In a cabinet linkage, a flat rocker bar swings about one fixed point near the floor. This part holds that point, which is also the datum.

- A 2 mm sheet-steel base plate lies on an 18 mm chipboard floor. Its left edge is 19 mm to the right of the fixed point. The part may use both.
- The pivot is a shoulder screw with an M5 thread 6 mm long. The rocker's underside runs 8 mm above the base plate, over a 2 mm washer of 24 mm diameter.
- The rocker is 20 mm wide. It points to the left and swings between 19° and 64° towards the front. The right-hand side is free.
- It pushes or pulls with about 180 N, level.
- One per unit, 3,000 units a year. Damp kitchen.

The base plate ends 19 mm short of the pivot, so a 6 mm plate of S235 lies on it and reaches out to the left. It gives the screw its full 6 mm and puts the washer at the right height.

The 180 N acts about 10 mm above the base, so it tries to lift an edge as well as to slide the plate. The plate is therefore welded to the base, and two 4 mm wood screws go through both into the floor. Their 4.5 mm holes lie 28 mm to the right of the pivot and 40 mm apart, away from the rocker's swing.

That gives the outline: 20 mm wide at the left end, widening to 64 mm past the screws, and 46 mm long. The corners are rounded to 6 mm. It is laser cut, the pivot hole is tapped M5, and it is powder coated together with the base.

CAD program (OpenSCAD, mm):

```openscad
// Anchor plate.

$fn = 96;

THICK = 6;
M4 = 4;
M5 = 5;
M6 = 6;
CLEAR = [[M4, 4.5], [M5, 5.5], [M6, 6.6]];
ANCHOR_SCREWS = [[28, -20], [28, 20]];

x = ANCHOR_SCREWS[1][0];
y = ANCHOR_SCREWS[1][1];
eps = 0.01;

module hole(d) {
    translate([0, 0, -eps])
        cylinder(d = d, h = THICK + 2 * eps);
}

difference() {
    linear_extrude(THICK)
        offset(r = 6)
            offset(delta = -6)
                polygon([[-10, -10], [x + 8, -y - 12], [x + 8, y + 12], [-10, 10]]);

    hole(M5);
    for (p = ANCHOR_SCREWS)
        translate(p)
            hole(lookup(M4, CLEAR));  // for 4 x 20 wood screws
}
```
